The upper arm of a small robot needs its middle section: the piece between two aluminium end flanges whose neck faces are 243 mm apart. Each neck is 86 mm across and has a register, 82.65 mm across and 4 mm long, that reaches into your part. The arm's outside should run on smoothly from the necks.

The joints at its ends bend it with up to 150 Nm, and about 190 Nm in a shock before a brake slips. It hangs on the shoulder, so keep it light, but it must not be springy. Supply and signal wires run through it, about 5 mm thick together. It is a visible part and is touched by people. We build 3,000 arms a year.

Bending can come from any side and the wires need a way through, so a round tube is the right section. It is 6061-T6, the outside equal to the necks' 86 mm, the bore 79.4 mm.

The 3.3 mm wall is set by the joints. A socket for the register halves it to 1.65 mm, and that ring is the weakest section: 150 Nm gives 17 MPa there, and 190 Nm gives 21 MPa. This is low even for metal softened by welding, which is how the flanges are fixed. Along its length, 100 Nm bends the tube by only 0.0005 rad.

The sockets are 4.5 mm deep for the 4 mm registers, so the outer edges meet first, where the weld goes. Drawn tube needs only facing and counterboring. After welding, necks and beads are turned flush with the tube, and the whole is anodised.

The part in FreeCAD (millimetres):

```python
"""Upper tube."""

import math
import FreeCAD as App
import Part
from FreeCAD import Vector

UPPER_ARM = 425


class Large:
    """Base, shoulder and elbow: gear size 25."""
    port = 67


UPPER_R = 43
FLANGE_L = 24
UPPER_TUBE_L = UPPER_ARM - 2 * (Large.port + FLANGE_L)
UPPER_BORE = 39.7
WELD_STEP = 4
WELD_R = (UPPER_R + UPPER_BORE) / 2


def chamfered(points):
    """An outline of (r, z) corners; a third number chamfers that corner."""
    out = []
    for k, p in enumerate(points):
        if len(p) == 2:
            out.append(p)
            continue
        for q in (points[k - 1], points[(k + 1) % len(points)]):
            f = p[2] / math.dist(p[:2], q[:2])
            out.append((p[0] + f * (q[0] - p[0]), p[1] + f * (q[1] - p[1])))
    return out


def half_section(points):
    """The face of a turned shape."""
    corners = [Vector(r, 0, z) for r, z in chamfered(points)]
    return Part.Face(Part.makePolygon(corners + corners[:1]))


def tube_outline(r, bore, length, socket, depth):
    """A tube with a bored socket at each end."""
    return [(socket, 0, 0.3), (r, 0), (r, length), (socket, length, 0.3), (socket, length - depth), (bore, length - depth), (bore, depth), (socket, depth)]


UPPER_TUBE = (UPPER_R, UPPER_BORE, UPPER_TUBE_L, WELD_R, WELD_STEP + 0.5)

result = half_section(tube_outline(*UPPER_TUBE)).revolve(Vector(0, 0, 0), Vector(0, 0, 1), 360)
Part.show(result)
```
